We need a split rim for the solid tyre of a small patrol robot. Two equal halves sit back to back on the wheel's middle plane, which is the datum.

The tyre is 200 × 60 mm. Its bore is 123 mm, and its flat side faces stand 27.5 mm each side of the datum up to 142 mm diameter, with 4 mm corners. It wants 1.5 mm of squeeze at the bore and at each side face, or it creeps round the rim.

The hub has a 92 mm register and a 112 mm flange, whose face lies 2 mm inboard of the datum, with five M5 threads on a 102 mm circle. The screw heads sit on the outboard half.

A wheel carries about 220 N, 155 N sideways when it scrubs, and 30 N m at peak. It runs in rain. Eight halves per robot make 480 a year.

Two identical halves mean one spinning tool, which 480 a year keeps busy without the cost of press dies. Aluminium 5052 spins well and stands the rain; 2 mm sheet also fills the 2 mm between datum and hub flange exactly.

The barrel is 126 mm outside, 3 more than the tyre's bore, so it squeezes 1.5 all round. The lip's inner face stands 26 mm from the datum, against the tyre's 27.5, and reaches out to 140 mm diameter.

Both bends have a 4 mm inner radius. At the lip this matches the tyre's corner. At the disc it leaves a flat of 114 mm, so the 112 mm flange seats without touching the bend.

The centre hole is 92.2 mm, on the hub's register. Five 5.5 mm holes take the screws; 30 N m at 51 mm radius is 118 N for each.

CAD program (build123d, mm):

```python
"""Rim half."""

import math
from build123d import *

RIM_D, RIM_T, RIM_Z, RIM_LIP, RIM_R, RIM_PCD = 126, 2, 28, 140, 4, 102
HUB_D = 92
CLEAR = {3: 3.4, 4: 4.5, 5: 5.5, 6: 6.6}  # ISO 273
UP = (0, 0, 1)
LEFT = (1, 0, 0)
REAR = (0, 1, 0)
HANGING = (Align.CENTER, Align.CENTER, Align.MAX)
SIDES = (-1, 1)


def polar(r, angle):
    return r * math.cos(math.radians(angle)), r * math.sin(math.radians(angle))


def on(origin, z_dir=UP, x_dir=None):
    return Location(Plane(origin, x_dir=x_dir or (REAR if abs(Vector(z_dir).normalized().X) > 0.99 else Vector(LEFT) - Vector(z_dir).normalized() * Vector(z_dir).normalized().X),
                          z_dir=z_dir))


def circle_of(pcd, count, z, way=UP, start=0):
    return [on((*polar(pcd / 2, start + 360 * k / count), z), way) for k in range(count)]


def hole(d, depth):
    Cylinder(d / 2, depth, align=HANGING, mode=Mode.SUBTRACT)


def outline(points, plane=Plane.XY, inset=0):
    """A face through corners (u, v) or (u, v, radius), drawn in by inset."""
    corners = [Vector(*p[:2]) for p in points]
    if inset:
        hand = math.copysign(1, sum(a.cross(b).Z for a, b in zip(corners, corners[1:] + corners[:1])))
        inward = [Vector(UP).cross(b - a).normalized() * hand for a, b in zip(corners, corners[1:] + corners[:1])]
        corners = [c + (m + n) * (inset / (1 + m.dot(n))) for c, m, n in zip(corners, inward[-1:] + inward[:-1], inward)]
    face = Face(Wire.make_polygon(corners))
    for corner, p in zip(corners, points):
        if len(p) > 2 and p[2]:
            face = face.fillet_2d(p[2], [min(face.vertices(), key=lambda v: (Vector(v) - corner).length)])
    return plane.location * face


def band(line, width, inner_r, plane=Plane.XY, end_r=0):
    """An even strip along a middle line: the section of a folded sheet."""
    points = [Vector(*p) for p in line]
    left = [Vector(UP).cross(b - a).normalized() for a, b in zip(points, points[1:])]
    flanks = []
    for side in SIDES:
        flank = []
        for p, m, n in zip(points, left[:1] + left, left + left[-1:]):
            q, turn = p + (m + n) * (side * width / 2 / (1 + m.dot(n))), m.cross(n).Z
            flank.append((q.X, q.Y, end_r if abs(turn) < 1e-9 else inner_r + width * (turn * side < 0)))
        flanks.append(flank)
    return outline(flanks[0] + flanks[1][::-1], plane)


RIM_INSIDE = [(HUB_D / 2 + 0.1, RIM_T), (RIM_D / 2 - RIM_T, RIM_T), (RIM_D / 2 - RIM_T, RIM_Z), (RIM_LIP / 2, RIM_Z)]

(r0, z0), (r1, _), (_, z1), (r2, _) = RIM_INSIDE
half = RIM_T / 2
with BuildPart() as rim:
    revolve(band([(r0, z0 - half), (r1 + half, z0 - half), (r1 + half, z1 - half), (r2, z1 - half)], RIM_T, RIM_R, Plane.XZ), Axis.Z)
    with Locations(*circle_of(RIM_PCD, 5, RIM_T)):
        hole(CLEAR[5], RIM_T)

result = rim.part
```
